A drone carries its two battery packs on a smooth anodised tray, each tied down by two straps. Hard plastic on smooth metal slides, so we want something between pack and tray that stops it.

A pack weighs 2.55 kg and is 200 mm long. At each end it has a cap 24 mm long, which stands 1 mm proud of the body all round. One lies on a face 90 mm wide, the other stands on a face 66 mm wide. The tray is 168 mm deep in the packs' long direction. The lying pack's middle is 2 mm behind the tray's middle, the standing pack's 6 mm ahead of it. The strap slots beside the narrower pack leave 63 mm clear between them. Packs are swapped many times a day, in sun, dust and rain. One design should serve both places, which makes 4,000 a year.

EPDM rubber grips hard plastic and stands sun and rain. A plain sheet 1.5 mm thick is enough, since the straps supply the pressure and the pad only has to add friction.

The narrower pack sets the width. Between its strap slots there are 63 mm, so I make the pad 52 mm wide, which keeps its edges more than 5 mm from the straps. It then fits under the wider pack as well. The caps set the length. Between them there are 152 mm, so I make the pad 148 mm long, which leaves 2 mm at each end. A pad of 160 mm, nearly the tray's whole depth, is too long: the caps ride on its ends and hold the body 1 mm above the rubber. With such a pad in the middle of the tray, the lying pack touches it with 2 mm of one cap and 6 mm of the other; the standing pack's front cap misses it by 2 mm, and that pack tips. For the same reason each pad is stuck down centrally under its pack, not in the middle of the tray: 2 mm behind that middle for the lying pack, 6 mm ahead of it for the standing one. Then the body lies on the rubber along the pad's whole length, and the caps stay 0.5 mm clear of the tray. They also catch on the pad's ends, so a pack should be lifted 1 mm before it is drawn off.

Packs are dragged on and off all day, and a loose pad would go with them, so the sheet has an adhesive back. Corners of R6 give it no sharp point at which to start peeling. A steel-rule die cuts the outline in one stroke.

The model, in OpenSCAD:

```openscad
// Grip pad.

$fn = 96;

grip_pad = [52, 148, 1.5];  // rubber under each pack, between its caps
radius = 6;

module outline(size, radius) {
    offset(r = radius)
        square([size.x - 2 * radius, size.y - 2 * radius], center = true);
}

linear_extrude(height = grip_pad.z)
    outline(grip_pad, radius);
```
